A 63 kg dehumidifier hangs on a wall by this piece, which is welded to the cabinet's 1 mm steel back. The wall is 22 mm behind that back. On the wall is a bracket 1,054 mm long with a 2 mm lip that rises away from the wall at 45°. The lip's wall-side face ends 16.6 mm from the wall, and its outermost edge is at 18 mm. The piece must drop over the lip from above, carry 2.7 kN downward, and keep the cabinet from sliding off sideways. Locating pips on the back leave it a height of 47 mm. The pool-room air is humid and chlorinated. The yearly need is 3,000.

I fold the piece from 2 mm galvanised steel, which can be tacked to the back before both are powder coated. The top edge turns through 135° into a hook that slopes down at 45°, parallel to the lip, so 13 mm of flat lies on it. The hook reaches 16 mm out and stays 6 mm clear of the wall.

Without friction the lip pushes with 2,700 × √2 = 3,820 N. Even if all of it acts at the hook's tip, 16 mm from the far side of the bend, bending is 3,820 × 16 ÷ (1,036 × 2² ÷ 6) = 88 MPa.

Tabs 14 mm deep close the ends. Their inner faces are 1,062 mm apart, which gives the bracket 4 mm of play on each side. Notches 4 mm wide free the hook's bend from the plate beside it, and the hook's tip corners are rounded to 3 mm.

The part in CadQuery (millimetres):

```python
"""Hanging rail, in its place on the cabinet: y = 0 is the cabinet's back, the wall is at y = -22, and z = 0 is the floor when the cabinet stands on its legs."""

from math import cos, radians, sin, tan
import cadquery as cq

T_RAIL = 2
RAIL_HALF, RAIL_Z, HOOK_HALF, HOOK, HOOK_ANGLE, RAIL_TAB = 533, (658, 705), 518, 17, 135, 14


def setback(angle, t=T_RAIL):
    return 2 * t * tan(radians(min(abs(angle), 90) / 2))


(low, high), b = RAIL_Z, 2 * T_RAIL
inner = RAIL_HALF - T_RAIL

# Plate with a tab bent up at each end
rail = (
    cq.Workplane("XY", origin=(0, 0, low))
    .polyline([(-RAIL_HALF, 0), (RAIL_HALF, 0), (RAIL_HALF, -RAIL_TAB), (inner, -RAIL_TAB),
               (inner, -T_RAIL), (-inner, -T_RAIL), (-inner, -RAIL_TAB), (-RAIL_HALF, -RAIL_TAB)])
    .close()
    .extrude(high - low)
)
rail = rail.edges("|Z").edges(">>Y[1]").fillet(b - T_RAIL)
rail = rail.edges("|Z").edges(">Y").fillet(b)

# Room for the hook along the top edge
notch = (
    cq.Workplane("XY", origin=(0, 0, high - b))
    .box(2 * (HOOK_HALF + b), 4 * T_RAIL, b, centered=(True, True, False))
)
rail = rail.cut(notch)


def bend(radius, angle):
    """Point on the hook's bend, in the YZ plane."""
    return radius * cos(radians(angle)) - b, high - b + radius * sin(radians(angle))


run = HOOK - setback(HOOK_ANGLE)
hook = (
    cq.Workplane("YZ", origin=(-HOOK_HALF, 0, 0))
    .moveTo(*bend(b, 0))
    .threePointArc(bend(b, HOOK_ANGLE / 2), bend(b, HOOK_ANGLE))
    .polarLine(run, HOOK_ANGLE + 90)
    .polarLine(T_RAIL, HOOK_ANGLE + 180)
    .lineTo(*bend(b - T_RAIL, HOOK_ANGLE))
    .threePointArc(bend(b - T_RAIL, HOOK_ANGLE / 2), bend(b - T_RAIL, 0))
    .close()
    .extrude(2 * HOOK_HALF)
)
hook = hook.faces("<Y").edges("not |X").fillet(3)

result = rail.union(hook)
```
